- Job: tool bridges stand across a conveyor, and each has to be set exactly over the work before it is fixed for good. This piece joins a bridge leg to the frame.
- Frame side: a level pad, 35 × 90 mm, with M8 threads 25 mm each side of its middle.
- Bridge side: an upright leg face, 90 mm wide, 27 mm inboard of the pad's centre line. Its M8 threads are 30 mm above the pad, also 25 mm each side of the middle.
- Adjustment: at least 2 mm each way across, along and up.
- Once set, the foot must return to the same place on the pad after the bridge has been off.
- Load: up to 500 N of lift at the leg face.
- Alcohol wipes; 350 a year.

Two faces at right angles, with bolts in each: that is a piece of rolled angle. A 50 × 50 × 5 section in 304, sawn to the leg's 90 mm width, needs only drilling.

The four bolt holes are 13 mm for M8, which gives 2.5 mm of play each way. The pad holes set the bridge across and along, the leg holes set its height. Bolts with broad washers cover the gaps. A 5 mm hole midway between the pad bolts is reamed together with the pad once the bridge is right, and a dowel then brings the foot back to its place. One dowel alone would let the foot turn in its wide holes, so a foot that comes off with the bridge stays bolted to its leg, and the dowel in the like foot under the other leg keeps the bridge square.

Lift bends the flat flange. At the bolt line 500 N × 27 mm acts on 59 mm of metal, 5 mm thick, which gives 55 MPa.

The model, in FreeCAD:

```python
"""Foot angle."""

import FreeCAD as App
import Part
from FreeCAD import Vector

TUBE = 50
WIDTH = 1100
SIDE_X = WIDTH / 2 - TUBE / 2
PAD_HOLES = (-25, 25)
SET_HOLE = 13
DOWEL_D = 5
LEG_X, LEG_T, LEG_W = 488, 10, 90
ANGLE, ANGLE_T, ANGLE_HOLE = 50, 5, 30
X = Vector(1, 0, 0)
Z = Vector(0, 0, 1)


def rods(d, starts, way, length):
    return [Part.makeCylinder(d / 2, length, Vector(*start), way) for start in starts]


def make_foot_angle():
    corners = [(0, 0), (ANGLE, 0), (ANGLE, ANGLE_T), (ANGLE_T, ANGLE_T), (ANGLE_T, ANGLE), (0, ANGLE)]
    outline = Part.makePolygon([Vector(x, -LEG_W / 2, z) for x, z in corners + corners[:1]])
    part = Part.Face(outline).extrude(Vector(0, LEG_W, 0))

    holes = rods(SET_HOLE, [(SIDE_X - LEG_X - LEG_T, y, 0) for y in PAD_HOLES], Z, ANGLE_T)
    holes += rods(SET_HOLE, [(0, y, ANGLE_HOLE) for y in PAD_HOLES], X, ANGLE_T)
    holes += rods(DOWEL_D, [(SIDE_X - LEG_X - LEG_T, 0, 0)], Z, ANGLE_T)  # reamed with the pad once the bridge is set
    return part.cut(holes)


result = make_foot_angle()
Part.show(result)
```
